A speed controller needs a dry, cool home under each drone motor. 1,600 a year.

Datum: the rotor axis at the top face of the mount below; x outward along the arm. The mount is 68 mm long and 68 wide. Four M4 screws at x = ±20, y = ±29 rise through mount, housing and a flat lid into the motor. They pass on 200 N of thrust and 8 N m of torque.

The potted controller lies from x = -85 to -14 and is 46 mm wide. It has a flat heat spreader below, a body 13 mm high and solder posts 17 mm high. Its capacitors reach 30 mm and may pass through the lid into a cover, held by M3 screws at x = -71, y = ±29. It must shed its heat in flight. Its leads go down through a 24 mm hole at x = 6. The propeller's downwash carries spray over everything.

This box is also part of the motor's mount, so it must conduct heat and stay stiff under clamped screws. Plastic would do neither well. I mill it from 6061-T6 bar in two set-ups and anodise it.

It is 136 × 68 mm in plan and runs from x = -90 to 46, overhanging the mount inward to cover the controller. Floor and walls are 2 mm. The controller's spreader is bonded to the floor, which the downwash cools from outside. At 24 mm high, the housing leaves 5 mm between the posts and the lid for soldered leads; the taller capacitors reach through the lid.

The four motor screws run in full-height bosses 9 mm wide, so their clamping force goes straight from lid to mount and doesn't bend the walls. Two more bosses take the cover's M3 threads. All six join the side walls, which lets a cutter run round them. The 24 mm lead hole pierces the floor.

The model, in build123d:

```python
"""Controller housing."""

import math
from build123d import *

CLEAR_M4 = 4.5
TAP_M3 = 8.5
LEAD_HOLE_X = 6
LEAD_HOLE_D = 24
POD_IN, POD_OUT, POD_W, POD_H, POD_WALL, POD_R, POD_BOSS = -90, 46, 68, 24, 2, 8, 4.5
MOTOR_SCREWS = [(x, y) for x in (-20, 20) for y in (-29, 29)]
COVER_X = -71
COVER_SCREWS = [(COVER_X, -29), (COVER_X, 29)]


def inset(corners, by):
    """The outline (x, y, radius) moved inward, counter-clockwise."""
    corners = [(*c, 0)[:3] for c in corners]
    if sum(a[0] * b[1] - a[1] * b[0] for a, b in zip(corners, corners[1:] + corners[:1])) < 0:
        corners.reverse()
    moved = []
    for before, here, after in zip(corners[-1:] + corners, corners, corners[1:] + corners[:1]):
        a, b = (Vector(here[:2]) - Vector(before[:2])).normalized(), (Vector(after[:2]) - Vector(here[:2])).normalized()
        shift = Vector(-a.Y - b.Y, a.X + b.X) * (by / (1 + a.dot(b)))
        moved.append((here[0] + shift.X, here[1] + shift.Y, here[2] and here[2] - math.copysign(1, a.cross(b).Z) * by))
    return moved


def outline(corners, by=0, on=Plane.XY):
    """A sketch through corners (x, y, radius), moved inward by a wall."""
    corners = inset(corners, by)
    with BuildSketch(mode=Mode.PRIVATE) as sketch:
        Polygon(*[c[:2] for c in corners], align=None)
        for x, y, radius in corners:
            if radius > 0:
                fillet(sketch.vertices().sort_by_distance((x, y, 0))[0], radius)
    return on * sketch.sketch.face()


def turned(profile, axis=Axis.Z, mode=Mode.ADD):
    """Revolves a profile of (radius, place along the axis[, corner radius])."""
    across = Plane(axis.position, z_dir=axis.direction).x_dir
    revolve(outline(profile, on=Plane(axis.position, x_dir=across, z_dir=across.cross(axis.direction))), axis, mode=mode)


PITCH = {3: 0.5, 4: 0.7, 5: 0.8, 6: 1, 8: 1.25}


def drill_depth(size, depth):
    return depth + 3 * PITCH[size]


def tapped(start, way, size, depth):
    """A blind tapped hole, with the tap drill's hole and point beyond it."""
    core, deep = (size - PITCH[size]) / 2, drill_depth(size, depth)
    turned([(0, 0), (size / 2, 0), (size / 2, depth), (core, depth), (core, deep), (0, deep + 0.6 * core)], Axis(start, way), Mode.SUBTRACT)


Z = Vector(0, 0, 1)


def upright_holes(places, d):
    with Locations(*places):
        Cylinder(d / 2, 200, mode=Mode.SUBTRACT)


POD_PLAN = [(x, y, POD_R) for x, y in ((POD_IN, -POD_W / 2), (POD_OUT, -POD_W / 2), (POD_OUT, POD_W / 2), (POD_IN, POD_W / 2))]


def pod_pocket():
    """The room for the motor controller, round the screw bosses."""
    with BuildSketch(mode=Mode.PRIVATE) as pocket:
        add(outline(POD_PLAN, POD_WALL))
        with Locations(*[(x, y + math.copysign(10, y)) for x, y in MOTOR_SCREWS + COVER_SCREWS]):
            RectangleRounded(2 * POD_BOSS, 20 + 2 * POD_BOSS, 3, mode=Mode.SUBTRACT)
        fillet([v for v in pocket.vertices() if abs(v.Y) > POD_W / 2 - POD_WALL - 0.1 and POD_IN + POD_R + 1 < v.X < POD_OUT - POD_R - 1], 4.4)
    return pocket.sketch.face()


with BuildPart() as housing:
    extrude(outline(POD_PLAN), POD_H)
    extrude(Pos(0, 0, POD_WALL) * pod_pocket(), POD_H, dir=Z, mode=Mode.SUBTRACT)
    upright_holes(MOTOR_SCREWS, CLEAR_M4)
    upright_holes([(LEAD_HOLE_X, 0)], LEAD_HOLE_D)
    for x, y in COVER_SCREWS:
        tapped((x, y, POD_H), -Z, 3, TAP_M3)

result = housing.part
```
